Lamps mount on a stud at the top of a light stand. Heights are from the upper end of the tube that carries it.

- Lamp socket: standard 5/8 inch, for a stud of 15.8 to 15.9 mm. Its thumb screw, up to 8 mm across, presses on the stud 10 to 18 mm above the lamp's seat. A lamp with a loose screw must not lift off.
- Accessories screw onto a 3/8-16 UNC thread at the top.
- Tube: 22.2 mm outside, 19.8 mm bore, with two 4 mm holes through one wall each, 6.5 and 12 mm below its end and at right angles.
- When the stand is packed, the stud lands on a collar whose bore opens to 22.95 mm.
- Load: 80 N downward. The thumb screw bites the same place thousands of times.
- Height: 45 mm at most. Quantity: 10,000 a year.

Everything here is round, apart from two cross holes, so the piece is turned from bar. Free-cutting brass C360 machines fast, takes a clean thread and needs no coating that the thumb screw would wear off.

The stud is 15.85 mm, in the middle of its limits. A 12 mm neck, straight for 16 mm, takes the thumb screw, and 2.5 mm slopes lead out of it. The full diameter above the neck catches the screw if the lamp rises.

A 24 mm flange, 3 mm thick, sits on the tube's end and overlaps the collar's mouth by 0.5 mm all round. Below it, a 19.6 mm shank reaches 25 mm into the tube, with 0.2 mm for retaining compound. Two 4 mm cross holes take pins through the tube's holes.

The tip has a 2 mm relief behind the thread and a chamfer at its end. The total height is 38 mm.

The part in CadQuery (millimetres):

```python
"""Spigot."""

import cadquery as cq

STUD_D = 15.85
NECK_D = 12
TIP_D = 25.4 * 3 / 8
FLANGE_H, NECK_FROM, NECK_TO, NECK_SLOPE, STUD_H, SPIGOT_H = 3, 6.5, 27.5, 2.5, 30.5, 38
EDGE, TIP_CHAMFER = 0.5, 1.1
FLANGE_D = 24  # its narrow ledge round the tube lands on the collar
RELIEF_D, RELIEF_W, SHANK_D, SHANK_L = 7.4, 2, 19.6, 25
PIN_D, PINS = 4, [(6.5, "XZ"), (12, "YZ")]  # depth under the flange, plane square to the pin

shank, flange, stud, neck, tip, relief = (d / 2 for d in (SHANK_D, FLANGE_D, STUD_D, NECK_D, TIP_D, RELIEF_D))
spigot = (
    cq.Workplane("XZ")
    .polyline([
        (0, -SHANK_L), (shank - EDGE, -SHANK_L), (shank, EDGE - SHANK_L), (shank, 0),
        (flange, 0), (flange, FLANGE_H - EDGE), (flange - EDGE, FLANGE_H), (stud, FLANGE_H),
        (stud, NECK_FROM), (neck, NECK_FROM + NECK_SLOPE), (neck, NECK_TO - NECK_SLOPE), (stud, NECK_TO),
        (stud, STUD_H - EDGE), (stud - EDGE, STUD_H),
        (relief, STUD_H), (relief, STUD_H + RELIEF_W), (tip, STUD_H + RELIEF_W),
        (tip, SPIGOT_H - TIP_CHAMFER), (tip - TIP_CHAMFER, SPIGOT_H), (0, SPIGOT_H),
    ])
    .close()
    .revolve(360, (0, 0, 0), (0, 1, 0))
)
for depth, plane in PINS:
    pin = cq.Workplane(plane, origin=(0, 0, -depth)).circle(PIN_D / 2).extrude(SHANK_D, both=True)
    spigot = spigot.cut(pin)

result = spigot
```
